Model trucks hit kerbs nose first. This part braces the front bumper against the suspension tower and should soften the blow on its way there.

Datum: midway between two M3 bolts, 9 mm apart across the truck, on the tower's front face.
- That face leans back by 25 degrees at its top.
- The bumper's rear face is upright and 68.6 mm ahead of the datum. Two M3 screws come through it from the front, 30 mm apart and 2.2 mm above the datum.
- Load case: the 2.6 kg truck meets a wall at 25 km/h, which is 63 J, shared with the bumper.
- It must spring back after ordinary knocks, from 0 to 40 °C.
- Yearly need: 50,000.

A straight strut would be the stiffest link between bumper and tower, and it would hand the tower the whole blow. I put a ring in the path instead: 72 mm wide, 39.5 mm deep, with corners of 19 mm radius and a wall of 3.7 mm. It can flatten by some 30 mm before its front meets its back. PA6 without glass takes that bending best.

Behind the ring a tongue 22 mm wide and 3 mm thick runs to a pad that leans by 25 degrees and lies flat on the tower. The holes in the pad are 4.3 mm, because they are cored level while the bolts lean.

In front, two small bosses take the bumper's screws, which form their own threads. The ring stands about 12 mm high and opens upward and downward, so the mould needs only a stepped parting and side pins for the screw holes. How much of the 63 J the ring takes can't be settled by a short sum; first samples must be crashed.

The part in CadQuery (millimetres):

```python
"""Bumper mount. x is the truck's left, y runs to its tail and z up; the brief's datum is at (0, 0.58, 75.76)."""

import cadquery as cq

DRAFT = 0.6
PLATE = 3
PILOT = 2.55
SLANT_HOLE = 4.3  # cored straight, it passes an M3 screw that leans by the kick-up
KICK = 25
FRONT = cq.Location((0, -4, 47), (1, 0, 0), -KICK)
F_TOWER = -4
TOWER_T = 4
TOWER_BOLT = (4.5, 28)
BUMPER_SCREW = (15, 78)
RING_FRONT = -68


def kicked(y, z):
    """A place of the front frame on the truck's side view."""
    return (FRONT * cq.Location((0, y, z))).toTuple()[0][1:]


def rounded(width, height, r):
    return cq.Sketch().rect(width, height).vertices().fillet(r)


MOUNT_PAD = [kicked(F_TOWER - TOWER_T - t, TOWER_BOLT[1] + h) for t, h in ((0, -6), (0, 6), (PLATE, 6), (PLATE, -6))]
RING_LOW = MOUNT_PAD[0][1]

front, back, top, wall = RING_FRONT + 4.5, -24, 82, 3.7
middle, depth = (front + back) / 2, back - front

mount = (
    cq.Workplane("XY", origin=(0, middle, RING_LOW))
    .placeSketch(rounded(72, depth, 19))
    .extrude(top - RING_LOW, taper=DRAFT)
    .copyWorkplane(cq.Workplane("XY", origin=(0, middle, top)))
    .placeSketch(rounded(72 - 2 * wall, depth - 2 * wall, 19 - wall))
    .cutBlind(RING_LOW - top, taper=DRAFT)
)

shelf = cq.Workplane("XY", origin=(0, back - 1, RING_LOW)).box(
    22, MOUNT_PAD[0][0] - (back - 1), PLATE, centered=(True, False, False)
)
plate = cq.Workplane("YZ").polyline(MOUNT_PAD).close().extrude(11, both=True)
bosses = (
    cq.Workplane("XY", origin=(0, (RING_FRONT + front + 1.5) / 2, top - 8))
    .pushPoints([(s * BUMPER_SCREW[0], 0) for s in (1, -1)])
    .rect(6, front + 1.5 - RING_FRONT)
    .extrude(8)
)
mount = mount.union(shelf).union(plate).union(bosses)

# A cored hole: a deep one has draft.
bumper_holes = (
    cq.Workplane("XZ", origin=(0, RING_FRONT, BUMPER_SCREW[1]))
    .pushPoints([(s * BUMPER_SCREW[0], 0) for s in (1, -1)])
    .circle((PILOT + 0.05) / 2)
    .extrude(-9, taper=DRAFT)
)
bolt_y, bolt_z = kicked(F_TOWER - TOWER_T - PLATE / 2, TOWER_BOLT[1])
tower_holes = (
    cq.Workplane("XZ", origin=(0, bolt_y, bolt_z))
    .pushPoints([(s * TOWER_BOLT[0], 0) for s in (1, -1)])
    .circle(SLANT_HOLE / 2)
    .extrude(3, both=True)
)

result = mount.cut(bumper_holes).cut(tower_holes)
```
